- Carries a fan rotor of under 50 g at up to 1,800 rpm, for years, in an oil-soaked bronze bush.
- Datum: the fan's rear face; z toward the front.
- Bush: bore 3.00, z = 4.3 to 14.3. It wants 0.01 to 0.06 of play.
- In front of it is an oil well up to z = 15.7, then a lip of 3.6 bore up to z = 16.5. Oil creeping along must be thrown off in the well.
- A plastic hub is moulded on from z = 17.2; its front face is at z = 22.8.
- A split nylon washer, 0.5 thick with a 2.2 bore, snaps on behind the bush and stops the rotor, with 0.2 of float.
- A PTFE washer, 0.5 thick with a 3.2 bore, lies between the lip and the hub and stops the rotor toward the rear, also with 0.2 of float.
- A rubber cap closes the rear at z = 1.7.
- 100,000 a year.

Wear in the bush decides the material: stainless steel 420, turned, hardened, then ground centreless to 2.97. That gives 0.03 of play in the 3.00 bore.

It is 18.5 long, from z = 2.5 to 21. So it stays at least 0.6 off the cap and ends 1.8 below the hub's face.

Three equal grooves, 0.8 wide and 2.2 across at the bottom, do three jobs, and one tool cuts them while the steel is soft:

- At z = 3.6 the split washer snaps in, 0.2 behind the bush.
- At z = 14.6 to 15.4 the groove lies inside the oil well, even when the rotor floats 0.2 either way. Its edge throws off the creeping oil.
- At z = 18.8 the hub's plastic fills it. The ring that would have to shear is π x 2.97 x 0.8 = 7.5 mm², good for some 300 N.

Chamfers of 0.4 let the washer and the bush slip on.

The part in FreeCAD (millimetres):

```python
"""Shaft. z = 0 is its rear end, 2.5 in front of the fan's rear face."""

import FreeCAD as App
import Part
from FreeCAD import Vector

SHAFT_D = 2.97
SHAFT_L = 18.5
SHAFT_GROOVE = 2.2
SHAFT_CHAMFER = 0.4
SHAFT_GROOVES, SHAFT_GROOVE_W = (1.1, 12.1, 16.3), 0.8  # for the split washer; to throw creeping oil into the well; to anchor it in the hub


shaft = Part.makeCylinder(SHAFT_D / 2, SHAFT_L)
shaft = shaft.makeChamfer(SHAFT_CHAMFER, [e for e in shaft.Edges if e.isClosed()])

for z in SHAFT_GROOVES:
    groove = Part.makeCylinder((SHAFT_D + 1) / 2, SHAFT_GROOVE_W, Vector(0, 0, z)).cut(
        Part.makeCylinder(SHAFT_GROOVE / 2, SHAFT_GROOVE_W, Vector(0, 0, z))
    )
    shaft = shaft.cut(groove)

result = shaft
Part.show(result)
```
